Two 2.00 mm steel pins carry the gears of a small servo. At its lower end one is pressed into the gear deck; the other, the more heavily loaded, only slides into a bush there. Their upper ends need support in the moulded cover, which is glass-filled nylon. Each servo has two such supports, so that is 40,000 a year.

Take the plane where the gears' upper end faces run as zero. The pin reaches 2.5 above it, and the cover's outer surface is 3.75 above it. In a stall the more heavily loaded pin pushes sideways with about 130 N. The gears turn on the pins. The pressed pin stands still in its support, but the loose one can creep round in its own, and the gears' end faces rub on both supports, greased. When the cover goes on, both pins must find their way in by hand, without play that would upset the gear centres.

A 2 mm pin straight in nylon would concentrate the load and let gears rub on the moulding. A brass bush spreads it: 130 / (2.0 x 2.15) = 30 MPa on the pin, but only about 15 MPa on the nylon round its 4.0 outside. Brass also makes a good greased thrust face against steel, and bears the loose pin's slow creep.

The bush is 2.8 long, which takes in the pin's 2.5 and leaves 0.95 of cover above. It is a plain sleeve, so outside and bore are turned and reamed in one holding and stay concentric.

The bore is 2.0, reamed H7, for a push fit by hand. A 0.2 chamfer at each mouth guides the pin as the cover comes down. Both ends are alike, so the bush can't be pressed in the wrong way round. The outer edges are broken by 0.1 to start the press.

CAD program (FreeCAD, mm):

```python
"""Cover bush."""

import FreeCAD as App
import Part
from FreeCAD import Vector

PIN_D = 2.0
GEAR_EDGE = 0.1
BUSH_D = 4.0
BUSH_MOUTH = 0.2
COVER_BUSH_H = 2.8


def bore_profile(bore, length, mouth):
    """A bore with a lead-in at each end, from its top down."""
    return [(bore / 2 + mouth, length), (bore / 2, length - mouth), (bore / 2, mouth), (bore / 2 + mouth, 0)]


def sleeve_profile(d, bore, length, mouth=GEAR_EDGE):
    r, edge = d / 2, GEAR_EDGE
    return [(r - edge, 0), (r, edge), (r, length - edge), (r - edge, length), *bore_profile(bore, length, mouth)]


profile = sleeve_profile(BUSH_D, PIN_D, COVER_BUSH_H, BUSH_MOUTH)

points = [Vector(x, 0, z) for x, z in profile]
face = Part.Face(Part.makePolygon(points + [points[0]]))
result = face.revolve(Vector(0, 0, 0), Vector(0, 0, 1), 360)

Part.show(result)
```
